The elbow of a spray robot swings between the prongs of the upper arm (axis J3) and carries the drive that rolls the forearm (J4). Origin: J3's axis, midway between the prongs; x right, y forward, z up.
- Prongs: inner faces at x ±50; V-rings, up to Ø102, need 4 mm gaps.
- J3 drive, from the right: case Ø88, flange seat at x 27.2, twelve M4 on Ø75, motor Ø66 reaching to x −36.
- Left support bearing: Ø78 × 10, outer face at x −46, must float endways.
- J4 drive, from the front, along y at z 35: reducer Ø84, flange seat at y 125, motor Ø68, twelve M3 on Ø74, tail to y 45. The turning forearm starts at y 142.5.
- Rear cover at y −55: M4 at x/z ±38/−48 and ±39/28.
- J4's plugs must be reachable; cables pass from the left bearing to J4.
- Peak torque 137 N m at J3, 34 at J4. Solvent spray outside.
- 400 a year.

Two drives cross in this box at right angles, with cables threading between them. One casting keeps their bores square to each other and the room airtight, so it is sand cast in A356 with cores for the room and both ends, then machined.

The side faces lie at x ±46, which leaves the V-rings their 4 mm. Between them the walls are about 5 mm, but the rim round J4's flange is only 3.5 mm at its thinnest. Metal is added where a drive pulls: a 14 mm thick ring takes J3's M4 screws, an 11 mm one takes J4's M3. The floating bearing's seat is 10.5 mm deep, half a millimetre more than the bearing, so J3 is located endways by its drive alone.

J3's ring stands on the floor with a solid foot. A gap between them would leave the room's core a fin of sand only 1 to 3 mm thick and over 20 mm deep, where it needs about 5 mm, and it would break off or burn in. The foot runs from y −20 to 30, and from the ring's inner end at x 13 to the right wall. Before and behind it the ring curves away from the floor and leaves the sand over 5 mm.

The rear end is open over nearly its whole section. Through it the fitter reaches J4's plugs and lays the cables, and four bosses inside the walls take the cover's screws. The nose is faced at y 141, 1.5 mm short of the turning forearm.

CAD program (CadQuery, mm):

```python
"""Elbow housing."""

import math
import cadquery as cq

ELBOW_Z = 35  # J3 to the J4 line
STOCK = 2  # machining stock on cast faces and in cored bores
PRINT = 20  # how far a core stands out of its casting
DRAFT, BOW = 0.02, 0.06  # slope of faces along the pull, and at the edge of a bowed face
LEAD_IN = 0.5  # chamfer at the mouth of a bored seat
FLOAT = 0.5
PITCH = {4: 0.7}
ZERO_MARK = (3, 1.5)  # diameter and depth of the two holes that line up across each joint at its zero
SEAM = 86
HUB_X = 46
HUB_LEFT_WALL, HUB_RING = 13, 14
ARM_WALL = 5
PRONG_R = 55
ELBOW_SEAM = -55
ELBOW_NOSE = 141
ELBOW_ROWS = [(ELBOW_SEAM - STOCK, 45, -55, 85, 9, 22), (0, 45, -55, 88, 9, 26), (50, 45, -43, 87, 18, 34), (100, 45.5, -18, 83, 39, 42),
              (ELBOW_NOSE + STOCK, 46, -11, 81, 45, 45)]  # y, half width, underside, top, their corners
ELBOW_SCREWS = [(s * x, z) for s in (-1, 1) for x, z in ((38, -48), (39, 28))]
J4_SEAT = 130  # y of the J4 reducer's flange
RING_FOOT = [(-20, -60), (30, -60), (30, 0), (-20, 0)]  # y, z: here metal joins the J3 ring to the floor, as sand between them would be too thin

MOTOR_FLANGE = 5
ENCODER_L = 8
HUB_FLANGE = 4
CASE_SKIRT = 1.5

# J3 strain wave component set and its motor
J3_CASE_D = 85 + 2 * CASE_SKIRT
J3_PCD, J3_SCREW, J3_SCREWS = 75, 4, 12
J3_BOSS_Z = 37 - 5.2  # length, less the wave generator hub's height above the spline
J3_BEARING_B, J3_SEAL_B = 10, 6  # crossed roller bearing and its seal
J3_PLATE_Z = J3_BOSS_Z + HUB_FLANGE + J3_BEARING_B + J3_SEAL_B + 2
J3_SUPPORT_OD, J3_SUPPORT_B = 78, 10  # on the other side of the joint
J3_V_RING = 102
J3_CAN = 66  # housing outside

# J4 strain wave reducer and its motor
J4_OD, J4_PCD, J4_SCREW, J4_SCREWS = 84, 74, 3, 12
J4_CAN = 68  # housing outside
J4_ENCODER = 42
J4_LENGTH = 39 + 10 + 4.5 + 1.5 + 8  # flange face to the stack, stack, end windings, gap, rear wall
J4_BRAKE_END = J4_LENGTH + 14
J4_END = J4_BRAKE_END + ENCODER_L

ACROSS = cq.Plane.named("YZ")  # its z is the link's x
ALONG = cq.Plane((0, 0, 0), (-1, 0, 0), (0, 1, 0))  # its z is the link's y
J3_SEAT = SEAM - J3_PLATE_Z - MOTOR_FLANGE  # x of the J3 motor's seat
J4_NOSE = J4_SEAT - MOTOR_FLANGE  # y of the J4 motor's seat
J4_LINE = (0, ELBOW_Z)


def tap_drill(d):
    return round(d - PITCH[d], 1)


def bowed_corner(w, r):
    """Points of a corner and its bowed end, measured from the corner's centre: halfway round, at the bow's edge, and the crown."""
    flat = w - r
    rise = r + BOW * flat
    tilt = math.acos(r / math.hypot(flat, rise)) - math.atan2(flat, rise)
    half = (math.pi / 2 - tilt) / 2
    edge = (flat + r * math.sin(tilt), r * math.cos(tilt))
    return (flat + r * math.cos(half), r * math.sin(half)), edge, edge[1] + edge[0] * math.tan(tilt / 2)


def oblong(y, w, v0, v1, r0, r1, inset=0):
    """A rounded section at y, w to each side. Its ends are bowed, which gives them their draft."""
    w, v0, v1, r0, r1 = w - inset, v0 + inset, v1 - inset, max(r0 - inset, 3), max(r1 - inset, 3)
    low, high = v0 + r0, v1 - r1
    (mu0, mv0), (eu0, ev0), crown0 = bowed_corner(w, r0)
    (mu1, mv1), (eu1, ev1), crown1 = bowed_corner(w, r1)
    return (
        cq.Workplane(ALONG).workplane(offset=y)
        .moveTo(eu0, low - ev0)
        .threePointArc((mu0, low - mv0), (w, low))
        .lineTo(w, high)
        .threePointArc((mu1, high + mv1), (eu1, high + ev1))
        .threePointArc((0, high + crown1), (-eu1, high + ev1))
        .threePointArc((-mu1, high + mv1), (-w, high))
        .lineTo(-w, low)
        .threePointArc((-mu0, low - mv0), (-eu0, low - ev0))
        .threePointArc((0, low - crown0), (eu0, low - ev0))
        .close()
    )


def rod(plane, d, z0, z1, *places):
    return cq.Workplane(plane).workplane(offset=z0).pushPoints(places or [(0, 0)]).circle(d / 2).extrude(z1 - z0)


def boss(d, x0, x1):
    """A cast boss, d across at x1 and wider toward x0."""
    height = abs(x1 - x0)
    return cq.Solid.makeCone(d / 2 + DRAFT * height, d / 2, height, cq.Vector(x0, 0, 0), cq.Vector(math.copysign(1, x1 - x0), 0, 0))


def elbow_body(inset=0):
    return cq.Workplane(obj=cq.Solid.makeLoft([oblong(*row, inset).val() for row in ELBOW_ROWS]))


def elbow_skin():
    return (
        elbow_body()
        .union(boss(J3_V_RING + 1, 30, HUB_X + STOCK))
        .union(boss(J3_SUPPORT_OD + 14, -30, -HUB_X - STOCK))
    )


def elbow_core():
    ring = J3_SEAT - HUB_RING
    foot = cq.Workplane(ACROSS).workplane(offset=ring).polyline(RING_FOOT).close().extrude(HUB_X - ring)
    return (
        elbow_body(ARM_WALL)
        .union(oblong(ELBOW_SEAM - PRINT, *ELBOW_ROWS[0][1:], ARM_WALL + 1).extrude(PRINT + 2))
        .cut(rod(ALONG, 2 * HUB_X, J4_NOSE - 11, J4_SEAT + PRINT, J4_LINE))  # ring that carries the J4 drive
        .cut(rod(ACROSS, J3_CASE_D + 9, ring, HUB_X))  # ring that carries the J3 drive
        .cut(foot)  # its foot on the floor
        .cut(rod(ACROSS, J3_SUPPORT_OD + 10, -HUB_X, HUB_LEFT_WALL - HUB_X))
        .cut(rod(ALONG, 13, ELBOW_SEAM - 2 * PRINT, ELBOW_SEAM + 17, *ELBOW_SCREWS))
        .union(rod(ACROSS, J3_CAN + 0.5 - 2 * STOCK, 0, J3_SEAT + 2 * STOCK))
        .union(rod(ACROSS, J3_CASE_D - 2 * STOCK, J3_SEAT + STOCK, HUB_X + PRINT))
        .union(rod(ACROSS, J3_SUPPORT_OD - 6 - 2 * STOCK, -HUB_X - PRINT, -10))
        .union(rod(ALONG, J4_CAN - 2 * STOCK, J4_NOSE - 20, J4_NOSE + 2 * STOCK, J4_LINE))
        .union(rod(ALONG, J4_ENCODER + 2 * STOCK, J4_SEAT - J4_END - STOCK, J4_SEAT - J4_BRAKE_END, J4_LINE))  # room for J4's encoder beside the ring
        .union(rod(ALONG, J4_OD - 2 * STOCK, J4_NOSE + STOCK, ELBOW_NOSE + PRINT, J4_LINE))
    )


def hub_bores():
    """The seats of a cartridge and of its floating support bearing, in the link that houses them."""
    face_r, case_r, can_r, support_r = J3_V_RING / 2 + 5, J3_CASE_D / 2, (J3_CAN + 0.5) / 2, J3_SUPPORT_OD / 2
    inner = J3_SEAT - HUB_RING - 0.5
    shoulder = J3_SUPPORT_B + FLOAT - HUB_X
    floor = shoulder + HUB_LEFT_WALL - J3_SUPPORT_B
    right = [(inner, 0), (inner, can_r), (J3_SEAT, can_r), (J3_SEAT, case_r), (HUB_X - LEAD_IN, case_r), (HUB_X, case_r + LEAD_IN),
             (HUB_X, face_r), (HUB_X + 2 * STOCK, face_r), (HUB_X + 2 * STOCK, 0)]
    left = [(-HUB_X - 2 * STOCK, 0), (-HUB_X - 2 * STOCK, face_r), (-HUB_X, face_r), (-HUB_X, support_r + LEAD_IN),
            (LEAD_IN - HUB_X, support_r), (shoulder, support_r), (shoulder, support_r - 3), (floor, support_r - 3), (floor, 0)]
    return [cq.Workplane("XY").polyline(profile).close().revolve(360, (0, 0, 0), (1, 0, 0)) for profile in (right, left)]


def nose_bore():
    """The seats of the J4 reducer and its motor."""
    can_r, unit_r = J4_CAN / 2, (J4_OD + 0.5) / 2
    profile = [(0, J4_NOSE - 12), (can_r, J4_NOSE - 12), (can_r, J4_NOSE - LEAD_IN), (can_r + LEAD_IN, J4_NOSE), (unit_r, J4_NOSE),
               (unit_r, ELBOW_NOSE), (50, ELBOW_NOSE), (50, ELBOW_NOSE + 2 * STOCK), (0, ELBOW_NOSE + 2 * STOCK)]
    return cq.Workplane("XY", origin=(0, 0, ELBOW_Z)).polyline(profile).close().revolve(360, (0, 0, 0), (0, 1, 0))


def ring_screws(plane, pcd, d, n, z, depth, centre=(0, 0)):
    """Tapped holes through a ring, down from its face at z."""
    return (
        cq.Workplane(plane).workplane(offset=z + 0.5).center(*centre)
        .polarArray(pcd / 2, 0, 360, n).circle(d / 2).extrude(-depth - 0.5)
    )


result = elbow_skin().cut(elbow_core())

# Seam face and its blind tapped holes
seam_stock = cq.Workplane("XY").box(100, 2 * STOCK, 150).translate((0, ELBOW_SEAM - STOCK, 15))
result = (
    result.cut(seam_stock)
    .cut(rod(ALONG, 4, ELBOW_SEAM - 0.5, ELBOW_SEAM + 10.5, *ELBOW_SCREWS))
    .cut(rod(ALONG, tap_drill(4), ELBOW_SEAM - 0.5, ELBOW_SEAM + 10.5 + 3 * PITCH[4], *ELBOW_SCREWS))
)

# J3 hub
for bore in hub_bores():
    result = result.cut(bore)
result = result.cut(ring_screws(ACROSS, J3_PCD, J3_SCREW, J3_SCREWS, J3_SEAT, HUB_RING))

# J4 nose
result = result.cut(nose_bore()).cut(ring_screws(ALONG, J4_PCD, J4_SCREW, J4_SCREWS, J4_NOSE, 11, J4_LINE))

# Zero marks
mark_d, mark_depth = ZERO_MARK
side, top = -ELBOW_ROWS[1][1], ELBOW_ROWS[-1][3]
result = (
    result.cut(rod(ACROSS, mark_d, side - 0.5, side + mark_depth, (0, PRONG_R + 6)))
    .cut(rod("XY", mark_d, top + 0.5, top - mark_depth, (0, ELBOW_NOSE - 4)))
)
```
